This plate closes the top of a cleaning drone's frame and carries its electronics. Datum: plate centre on the underside, x right, y aft.
- Blocks and spacers beneath have M4 threads or bolt ways at (±64.8, ±97.1), (±78.8, ±81.5) and (±65.4, ±62.0).
- Two units on top have M3 threads at x = ±52, y = ±22. A controller between them, 46 x 72, stands on 12 mm square pads at (±15, ±28).
- Two antennas at (0, ±96) have M2.5 threads 7 mm either side in x, and a 6.4 mm stub pointing down.
- An emergency-stop receiver, 34 x 18, is glued on top at (34, 93).
- Hands must reach power plugs 16 mm below, whose lead ends are at (±44, ±53).
- A cover leaves 186 x 223 inside; its corner walls are 118 from the centre, their normals 42° from x.
- Each rear corner brings up to 1 kN in the plate's plane.
- Damp, vibration. 100 a year.

The plate has to tie twelve bolts together, carry light units and still let hands through. I rout it from 2 mm phenolic laminate: it is flat, and every feature is a cut from above.

The outline is an octagon, 177 x 214 mm, which clears the cover's corner walls by about 1 mm. Two windows of 114 x 40 mm, centred at y = ±60, open over the plug ends. They leave an 80 mm strip across the middle for the controller and both units, and 27 mm at each end for an antenna, with the stop receiver beside the rear one. Their 6 mm corner radii suit a router cutter and avoid sharp notches.

About 6 mm of plate remains between each window and the nearest bolt hole. If 1 kN is shared by a corner's three M4 bolts, bearing is 1,000 / (3 × 4 × 2) = 42 MPa. The outer holes have only 1.8 mm to the corner edge, so I rely on clamping friction there.

The part in CadQuery (millimetres):

```python
"""Top deck."""

from math import cos, radians, sin
import cadquery as cq

CLEAR = {2: 2.4, 2.5: 2.9, 3: 3.4, 4: 4.5, 5: 5.5}
ARM_ANGLE = 42  # from the x axis
ROOT_X, ROOT_Y = 77, 94  # the point on an arm's axis that s and t are measured from
CORNERS = [(1, -1), (-1, -1), (1, 1), (-1, 1)]  # front right, front left, rear right, rear left
SIDES = (1, -1)
ARM_COS, ARM_SIN = cos(radians(ARM_ANGLE)), sin(radians(ARM_ANGLE))
BODY_Y = 110
CORNER_HALF = (BODY_Y - ROOT_Y) / ARM_COS
BODY_X = ROOT_X + CORNER_HALF * ARM_SIN
TOP_DECK = 2
TOP_INSET = 3
TOP_WINDOW, TOP_WINDOW_Y = (114, 40), 60  # fingers reach the power plugs through these
GNSS_Y = 96
GNSS_SCREW_X = 7
GNSS_HOLE = 7
BLOCK_BOLTS = [(-7, -10.5), (-7, 10.5), (-30, 16)]
UNIT_X = 52
UNIT_SCREW_Y = 22


def mirrored(half):
    """A right half, from front to back, with its left half."""
    return half + [(-x, y) for x, y in reversed(half)]


def both(points):
    """Points with their mirror images in x and in y."""
    return [(sx * x, sy * y) for x, y in points for sx, sy in CORNERS]


def along_arm(s, t):
    """Distances from the middle planes of a point that is s out along an arm's axis and t across it, toward the x axis."""
    return ROOT_X + s * ARM_COS + t * ARM_SIN, ROOT_Y + s * ARM_SIN - t * ARM_COS


def body_corner(out):
    """The two ends of a body corner that is moved out by so much: at the nose, at the side."""
    y, x = BODY_Y + out, BODY_X + out
    return (ROOT_X + (out - (y - ROOT_Y) * ARM_SIN) / ARM_COS, y), (x, ROOT_Y + (out - (x - ROOT_X) * ARM_COS) / ARM_SIN)


def octagon(out):
    (x0, y0), (x1, y1) = body_corner(out)
    return mirrored([(x0, -y0), (x1, -y1), (x1, y1), (x0, y0)])


FRAME_BOLTS = both([along_arm(*p) for p in BLOCK_BOLTS])
UNIT_HOLES = both([(UNIT_X, UNIT_SCREW_Y)])
GNSS_HOLES = both([(GNSS_SCREW_X, GNSS_Y)])
TOP_HOLES = {CLEAR[4]: FRAME_BOLTS, CLEAR[3]: UNIT_HOLES, CLEAR[2.5]: GNSS_HOLES, GNSS_HOLE: [(0, sy * GNSS_Y) for sy in SIDES]}


deck = cq.Workplane("XY").polyline(octagon(-TOP_INSET)).close().extrude(TOP_DECK).edges("|Z").fillet(3)

for d, places in TOP_HOLES.items():
    deck = deck.cut(cq.Workplane("XY").pushPoints(places).circle(d / 2).extrude(TOP_DECK))

windows = (
    cq.Workplane("XY")
    .pushPoints([(0, sy * TOP_WINDOW_Y) for sy in SIDES])
    .rect(*TOP_WINDOW)
    .extrude(TOP_DECK)
    .edges("|Z")
    .fillet(6)
)

result = deck.cut(windows)
```
